- Keeps two axle holders apart, so that a sideways push on one wheel reaches both side plates of the track frame.
- The holders' inner faces are flat, parallel and 80 mm apart. Each has a 30 mm bore on the common axis.
- A fixed axle, 29.95 mm across at most, passes through.
- Worst push along the axis: 3.1 kN, the weight of the whole laden robot taken sideways by one track.
- The part neither turns nor slides in use; the holders and axle move together when the belt is tensioned.
- Sea water and sand reach it.
- Yearly need: 50.

This is a strut in pure compression, so a plain tube does the job. I take 6061 tube, 35 mm outside and 31 mm inside, and face it to 80 mm in a collet. The bore clears the axle by about 1 mm, so the tube threads on easily and leaves the axle's alignment to the holders.

The smallest area is at the ends, where a 0.5 mm chamfer leaves a ring from 31 to 34 mm: 153 mm². At 3.1 kN that is 20 MPa, low for the tube and for the faces it presses. Squareness matters more than strength, since a slanted end would tilt the holders. That is why both ends are faced and not left as sawn. The part is anodised against salt water.

CAD program (build123d, mm):

```python
"""Axle spacer."""

from build123d import *

LEAD_IN = 0.5
SLIDE_V = 40
AXLE_SPACER_D, AXLE_SPACER_BORE = 35, 31


def outline(points, radius=0, plane=Plane.XY):
    """A sketch of a polygon with rounded corners."""
    clockwise = sum((b[0] - a[0]) * (b[1] + a[1]) for a, b in zip(points, [*points[1:], points[0]])) > 0
    with BuildSketch(plane) as sketch:
        Polygon(*(points[::-1] if clockwise else points), align=None)
        if radius:
            fillet(sketch.vertices(), radius)
    return sketch.sketch


def section(*steps):
    """Half section of a turned piece through (diameter, z); a third number chamfers that corner."""
    points = [Vector(step[0] / 2, step[1]) for step in steps]
    edge = []
    for k, (step, point) in enumerate(zip(steps, points)):
        neighbours = (points[k - 1], points[(k + 1) % len(points)])
        edge += [point + (other - point).normalized() * step[2] for other in neighbours] if len(step) > 2 else [point]
    return outline([(p.X, p.Y) for p in edge], plane=Plane.XZ)


def sleeve(bore, d, length, edge=0):
    broken = (edge,) if edge else ()
    return section((bore, 0), (d, 0, *broken), (d, length, *broken), (bore, length))


with BuildPart() as spacer:
    revolve(sleeve(AXLE_SPACER_BORE, AXLE_SPACER_D, 2 * SLIDE_V, LEAD_IN))

result = spacer.part
```
